- Front of a spot lamp: holds four lenses down, lets cooling air in, and is the side people see.
- Sits in a round recess, 64.4 mm across. The seat is a ring outside radius 31, plus a 6 mm boss round each screw.
- Three countersunk M2.5 screws, heads 4.7 mm across, at radius 29.3 and 0°, 120° and 240°.
- Lenses at radius 15 and 45°, 135°, 225° and 315°. Each has a rim 20 mm across and, standing 1.2 mm above it, a face 17.4 mm across that should end flush and must not be pushed sideways.
- The rims stand 0.15 mm above the seat. Tightening the screws must put 10 to 50 N on each lens.
- Behind the plate, air can pass only outside the lens rims.
- Dry rooms, up to about 65 °C.
- Quantity: 200,000 a year.

The plate has to be a spring as well as a cover. Sheet of 5052-H32, 1.2 mm thick, ends flush with the lens faces. Pulled down 0.15 mm at its edge, it gives an estimated 13 to 46 N on each lens, to be tested.

The windows are 18 mm across. They leave 0.3 mm round each face and overlap the rim by 1 mm.

Four gull-wing slots let air in. Each is made of two arcs about the neighbouring windows, which keeps 4.7 mm of metal between slot and window. At 1.3 mm they are just wider than the sheet is thick, which suits piercing.

A progressive die pierces and blanks the plate; it is then countersunk, tumbled and anodised. The 2.9 mm screw holes leave 1.25 mm to the edge, and their countersinks only 0.45 mm at the front face. The 4.5 mm countersinks let the heads stand 0.3 mm proud.

The model, in FreeCAD:

```python
"""Face plate. The face that shows lies at z = 0."""

import math

import FreeCAD as App
import Part
from FreeCAD import Vector

CLEAR_D = 2.9
PLATE_D = 64
PLATE_T = 1.2
LENSES, LENS_CIRCLE_R, LENS_ANGLE, WINDOW_D = 4, 15, 45, 18
SLOT_R, SLOT_W, SLOT_TIP_ANGLE = 14.4, 1.3, 50
FACE_SCREW_R, COUNTERSINK_D = 29.3, 4.5
WIDE_FINS = 3
EDGE = 0.3

ORIGIN, Z_AXIS = Vector(0, 0, 0), Vector(0, 0, 1)


def wing_slot():
    """One air slot of the face plate: two arcs, each about a window, that meet on +x."""
    lens_x = LENS_CIRCLE_R * math.cos(math.radians(LENS_ANGLE))
    lens_y = LENS_CIRCLE_R * math.sin(math.radians(LENS_ANGLE))
    inner_r, outer_r = SLOT_R - SLOT_W / 2, SLOT_R + SLOT_W / 2
    tip = math.radians(LENS_ANGLE - SLOT_TIP_ANGLE)

    def about_lens(r, angle):
        return Vector(lens_x + r * math.cos(angle), lens_y + r * math.sin(angle), 0)

    # angles at which the two sides of the slot meet the x axis
    inner_root = -math.asin(lens_y / inner_r)
    outer_root = -math.asin(lens_y / outer_r)

    inner_start, inner_end = about_lens(inner_r, inner_root), about_lens(inner_r, tip)
    outer_start, outer_end = about_lens(outer_r, tip), about_lens(outer_r, outer_root)
    # top of the round end, half a slot width past the tip angle
    cap = about_lens(SLOT_R, tip) + Vector(-math.sin(tip), math.cos(tip), 0) * (SLOT_W / 2)
    outline = Part.Wire([
        Part.Arc(inner_start, about_lens(inner_r, (inner_root + tip) / 2), inner_end).toShape(),
        Part.Arc(inner_end, cap, outer_start).toShape(),
        Part.Arc(outer_start, about_lens(outer_r, (outer_root + tip) / 2), outer_end).toShape(),
        Part.LineSegment(outer_end, inner_start).toShape(),
    ])
    half = Part.Face(outline).extrude(Vector(0, 0, PLATE_T))
    wing = half.fuse(half.mirror(ORIGIN, Vector(0, 1, 0))).removeSplitter()
    root_edges = [e for e in wing.Edges if abs(e.CenterOfMass.y) < EDGE]
    return wing.makeFillet(EDGE, root_edges)


slot = wing_slot()
plate = Part.makeCylinder(PLATE_D / 2, PLATE_T)
for i in range(LENSES):
    angle = i * 360 / LENSES
    window = Part.makeCylinder(WINDOW_D / 2, PLATE_T, Vector(LENS_CIRCLE_R, 0, 0))
    plate = plate.cut(window.rotated(ORIGIN, Z_AXIS, LENS_ANGLE + angle))
    plate = plate.cut(slot.rotated(ORIGIN, Z_AXIS, angle))

screw_at = Vector(FACE_SCREW_R, 0, 0)
screw_hole = Part.makeCylinder(CLEAR_D / 2, PLATE_T, screw_at)
# 90 degree countersink, as deep as its radius
countersink = Part.makeCone(COUNTERSINK_D / 2, 0, COUNTERSINK_D / 2, screw_at)
screw = screw_hole.fuse(countersink)
for i in range(WIDE_FINS):
    plate = plate.cut(screw.rotated(ORIGIN, Z_AXIS, i * 360 / WIDE_FINS))

result = plate.removeSplitter()
Part.show(result)
```
